A toy robot's gripper keeps its jaws nearly parallel with one guide link on each side, beside the driven crank, which makes 100,000 links a year. Measured from the link's fixed post and from mid-height, the post tapers from 4.6 mm at its shoulders, at heights ±9.8, to 4.4 in the middle, and the same post of the other side stands 11 mm away. A 3 mm steel pin, 38.4 mm from the post, joins the link to two ears whose inner faces lie at ±5.2; the link swings between them as the jaw closes, runs without grease, and takes up to 191 N along its length when a jaw is pulled sideways.

Acetal runs dry on both the plastic post and the steel pin, and the load is modest, so a small moulding does.

The eye at the post is 19.2 mm tall and fills the space between the shoulders with 0.2 at either end. That height helps to keep the jaw from drooping. It is 6.8 across, which leaves 4.2 mm to its twin. The other eye is 6.4 across and 10 tall, with 0.2 to each ear.

Between them runs a bar 4.2 thick and 10 tall. A slot from above and one from below leave a 2 mm web, so the walls stay even and cool without sinks. About 28 mm² remains: 191 / 28 = 7 MPa.

Both halves are alike about mid-height, and the mould parts there. The bores are narrowest in the middle, which is their draft. At the post this matches the taper, so the play is 0.2 along the whole bearing.

The model, in FreeCAD:

```python
"""Guide link. Along x from its post; both halves are alike."""

import math
import FreeCAD as App
import Part
from FreeCAD import Vector

FINE_DRAFT = 0.6  # ribs, bosses, bores and notches
PLAY = 0.2
BORE_LEAD = 0.3
POST_AT, POST_D, POST_HALF = (5.5, -99), 6.8, 9.6
TIE_D = 4.6  # the fixed post, at its shoulders
LINK_PIN = (42, -111)
LINK_PIN_D = 3
LINK_HALF, LINK_THICKNESS, LINK_EYE_D = 5, 4.2, 6.4
UP = Vector(0, 0, 1)
DOWN = Vector(0, 0, -1)


def narrowed(r, length):
    """The half width or radius r after narrowing by the draft over length."""
    return r - length * math.tan(math.radians(FINE_DRAFT))


def prism(x0, x1, width, z0, z1):
    """A bar along x, of the given width at z0 and narrowing by the draft towards z1."""
    a, b = width / 2, narrowed(width / 2, abs(z1 - z0))
    corners = [(-a, z0), (a, z0), (b, z1), (-b, z1), (-a, z0)]
    profile = Part.Face(Part.makePolygon([Vector(x0, y, z) for y, z in corners]))
    return profile.extrude(Vector(x1 - x0, 0, 0))


def strip(x0, x1, width, top, bottom):
    """A notch along x with round ends about x0 and x1, narrowing by the draft towards its bottom."""
    r, depth = width / 2, top - bottom
    ends = []
    for x, angle in ((x0, 90), (x1, -90)):
        start = Vector(x, 0, bottom)
        end = Part.makeCone(narrowed(r, depth), r, depth, start, UP, 180)
        ends.append(end.rotated(start, UP, angle))
    return prism(x0, x1, width, top, bottom).multiFuse(ends).removeSplitter()


def pin(start, way, d, length):
    """A round pin, boss or bore of diameter d at start, narrowing by the draft."""
    return Part.makeCone(d / 2, narrowed(d / 2, length), length, start, way)


def mouth(start, way, d, lead=BORE_LEAD):
    """The lead-in chamfer at the mouth of a bore."""
    return Part.makeCone(d / 2 + lead, d / 2 - lead, 2 * lead, start, way)


length = math.dist(POST_AT, LINK_PIN)
post = pin(Vector(0, 0, 0), UP, POST_D, POST_HALF)
# the seam of the eye lies inside the bar
eye = pin(Vector(length, 0, 0), UP, LINK_EYE_D, LINK_HALF).rotated(Vector(length, 0, 0), UP, 180)

half = prism(0, length, LINK_THICKNESS, 0, LINK_HALF)
half = half.multiFuse([post, eye]).removeSplitter()
half = half.cut(strip(5.5, length - 5.3, 1.7, LINK_HALF, 1))
for x, z, d in ((0, POST_HALF, TIE_D), (length, LINK_HALF, LINK_PIN_D + 0.1)):
    half = half.cut(pin(Vector(x, 0, z), DOWN, d + PLAY, z))
half = half.cut(mouth(Vector(0, 0, POST_HALF), DOWN, TIE_D + PLAY))
half = half.cut(mouth(Vector(length, 0, LINK_HALF), DOWN, LINK_PIN_D + 0.3))

link = half.fuse(half.mirror(Vector(0, 0, 0), UP)).removeSplitter()

result = link
Part.show(result)
```
